- Lifting point on top of an alternator's steel shell. The hoist first carries the wound stator over its rotor by it; later it takes the alternator end while engine and alternator are lowered into their base as one unit.
- Yearly need: 400.
- The shell is 258 in outside diameter with a 4 mm wall. The stator core inside is 140 long, and its middle is the datum along the shaft.
- The stator should hang nearly level, as it has little room round the rotor.
- Pull is upward. The joined unit weighs about 150 kg; take all of it on this lug and double it for jerks: 2 × 150 × 9.81 = 2.9 kN.
- Room: a lead box begins 58 from the datum toward the free end, and the fuel tank's floor is 285 above the shaft.
- It stays on the machine, outdoors under a canopy.

Hung from one point, the stator only stays level if that point is over its weight, so the lug stands in the core's middle plane.

It is a flat piece of 6 mm S235, laser cut and welded on. The lower edge is cut to the shell's 258 mm circle, so it sits without a gap, and it is about 65 mm wide there to spread the pull along the 4 mm wall. From that root it narrows to a rounded head 44 mm above the shell.

The eye is 22 mm across, with 11 mm of metal over it. Tearing out through the top would shear two faces: 2,900 / (2 × 11 × 6) = 22 MPa. Beside the eye there are 14.7 mm on each side, so the tension is 2,900 / (2 × 14.7 × 6) = 16 MPa. Both are small against 235 MPa yield.

CAD program (OpenSCAD, mm):

```openscad
// Sling lug. The shaft is the z axis, and y points up. z = 0 is the alternator's
// joint face with the engine, so the core's middle, the brief's datum, is at z = 180.

$fn = 96;
eps = 0.01;

FOOT_T = 6;
SHELL_D = 258;
LUG_Z = 180;

r = SHELL_D / 2;
root = 34;
crown = 20;
high = 44;
eye = 22;

// The sides lean in from the root to the crown
lean = atan((root - crown) / (high + 10));
crown_x = crown - crown / tan((90 + lean) / 2);

module outline() {
    hull() {
        polygon([[-root, r - 10], [root, r - 10], [0, r + high - crown]]);
        for (x = [-crown_x, crown_x])
            translate([x, r + high - crown]) circle(r = crown);
    }
}

translate([0, 0, LUG_Z - FOOT_T / 2])
    difference() {
        linear_extrude(height = FOOT_T) outline();
        translate([0, 0, -eps])
            cylinder(d = SHELL_D, h = FOOT_T + 2 * eps, $fn = 360);
        translate([0, r + high / 2, -eps])
            cylinder(d = eye, h = FOOT_T + 2 * eps);
    }
```
